This gear turns one of four ball screws in a robot's lift. It also stands in the load path: the screw's shoulder presses on its top, and it passes the force to the bearing below.

- Shaft: 15 mm, with a 5 x 5 x 16 mm key. The 20 mm shoulder is 23 mm above the bearing.
- Bearing inner ring: 15 mm bore, about 21.4 mm outside. The gear may touch no other part of the bearing.
- A fixed cover round the shaft has a 31 mm hole and ends 4 mm above the bearing.
- It meshes with a 100-tooth gear, module 2, 20°, at 150 mm centres. That gear's teeth lie 7 to 23 mm above the bearing.
- Axial load 3.9 kN; torque up to 4.5 N m; 288 rpm; greased, indoors.
- 1,200 a year.

Axial load shapes this gear more than torque does. 4.5 N m puts only 90 N on the teeth, but 3.9 kN passes down through the hub. Tempered 42CrMo4 carries both unhardened.

The mesh fixes 50 teeth, and they are 16 mm wide to match the mating face. Below them a neck reaches 7 mm down to the bearing. It is 22 mm across, with a 0.3 mm chamfer, so its end face is 21.4 mm and stands on the inner ring alone. The pressure there is about 3,900/158 = 25 MPa.

A smaller neck would be too thin at the keyway, whose corners lie 10.11 mm from the axis. At 22 mm across, 0.89 mm remains.

The neck clears the cover's hole by 4.5 mm all round. Above the cover it widens to 28 mm, with 1 mm to spare below.

The keyway runs right through, so it can be broached in one pass after turning. A tooth is centred on it, which makes all the gears interchangeable.

The model, in build123d:

```python
"""Screw gear. z = 0 is the underside of its teeth, 7 above the bearing."""

import math
from build123d import *

def sin(angle):
    return math.sin(math.radians(angle))


def cos(angle):
    return math.cos(math.radians(angle))


def tan(angle):
    return math.tan(math.radians(angle))


SIDES = (-1, 1)
MODULE = 2
SCREW_TEETH = 50
PINION_TEETH = 22
BACKLASH, PINION_BACKLASH = 0.12, 0.25  # this gear takes the first; the second is for 22-tooth pinions
THRUST_BORE = 15
GEAR_LIFT = 7
GEAR_W = 16
KEY_W = 5


def corner_cuts(points):
    """For each corner (x, y, radius) of a polygon: where its rounding begins, its middle, and where it ends."""
    cuts = []
    for k, point in enumerate(points):
        here, radius = Vector(*point[:2]), point[2] if len(point) > 2 else 0
        back, on = ((Vector(*points[i % len(points)][:2]) - here).normalized() for i in (k - 1, k + 1))
        half = back.get_angle(on) / 2
        reach = radius / tan(half)
        cuts.append((here + back * reach, here + (back + on).normalized() * (radius / sin(half) - radius), here + on * reach) if radius else (here,))
    return cuts


def outline(points):
    """A polygon with rounded corners, as a face that looks up."""
    cuts = corner_cuts(points)
    with BuildSketch() as sketch:
        with BuildLine():
            for cut, following in zip(cuts, cuts[1:] + cuts[:1]):
                if len(cut) == 3:
                    ThreePointArc(*cut)
                if (following[0] - cut[-1]).length > 1e-6:
                    Line(cut[-1], following[0])
        make_face()
    face = sketch.face()
    return face if face.normal_at().Z > 0 else -face


def chamfered(points):
    """A turned section (r, z, chamfer) with its chamfers cut."""
    out = []
    for k, point in enumerate(points):
        here = Vector(*point[:2])
        ends = [here + (Vector(*points[i % len(points)][:2]) - here).normalized() * point[2] for i in (k - 1, k + 1)] if len(point) > 2 else [here]
        out += [(v.X, v.Y) for v in ends]
    return out


def turn(section, mode=Mode.ADD):
    revolve(Plane.XZ * outline(chamfered(section)), Axis.Z, mode=mode)


def block(x0, x1, y0, y1, z0, z1, radius=0, mode=Mode.ADD):
    extrude(Pos(0, 0, z0) * outline([(x0, y0, radius), (x1, y0, radius), (x1, y1, radius), (x0, y1, radius)]), z1 - z0, mode=mode)


def gear_face(teeth):
    """Involute teeth of 20 degrees, the first on +x."""
    pitch = MODULE * teeth / 2
    base, tip, root = pitch * cos(20), pitch + MODULE, pitch - 1.25 * MODULE
    involute = lambda r: math.degrees(math.sqrt((r / base) ** 2 - 1) - math.acos(base / r))
    backlash = PINION_BACKLASH if teeth == PINION_TEETH else BACKLASH
    half = lambda r: 90 / teeth - math.degrees(backlash / 2 / pitch) + involute(pitch) - involute(max(r, base))
    spot = lambda r, angle: Vector(r * cos(angle), r * sin(angle))
    foot, edges = max(root, base), []
    for k in range(teeth):
        middle = 360 * k / teeth
        for s in SIDES:
            edges.append(Edge.make_three_point_arc(*(spot(r, middle + s * half(r)) for r in (foot, pitch, tip))))
            if foot > root:
                edges.append(Edge.make_line(spot(root, middle + s * half(root)), spot(foot, middle + s * half(root))))
        edges.append(Edge.make_line(spot(tip, middle - half(tip)), spot(tip, middle + half(tip))))
        edges.append(Edge.make_line(spot(root, middle + half(root)), spot(root, middle + 360 / teeth - half(root))))
    return Face(Wire(edges))


def cut_teeth(teeth, z0, z1):
    extrude(Pos(0, 0, z0) * gear_face(teeth), z1 - z0, dir=(0, 0, 1), mode=Mode.INTERSECT)


def tip_radius(teeth):
    return MODULE * (teeth + 2) / 2


def keyway_depth(bore):
    return bore / 2 + 2.3  # DIN 6885, key 5 x 5


GEAR_NECK = 22  # the keyway runs through it; its chamfered end stands on the bearing's inner ring alone
SCREW_GEAR_SECTION = [(THRUST_BORE / 2, -GEAR_LIFT, 0.3), (GEAR_NECK / 2, -GEAR_LIFT, 0.3), (GEAR_NECK / 2, -2), (14, -2), (14, 0),
                      (tip_radius(SCREW_TEETH), 0), (tip_radius(SCREW_TEETH), GEAR_W), (THRUST_BORE / 2, GEAR_W, 0.3)]
section = SCREW_GEAR_SECTION
teeth = SCREW_TEETH
bore = THRUST_BORE

z0, z1 = min(p[1] for p in section), max(p[1] for p in section)
with BuildPart() as part:
    turn(section)
    cut_teeth(teeth, z0, z1)
    block(0, keyway_depth(bore), -KEY_W / 2, KEY_W / 2, z0, z1, mode=Mode.SUBTRACT)

result = part.part
```
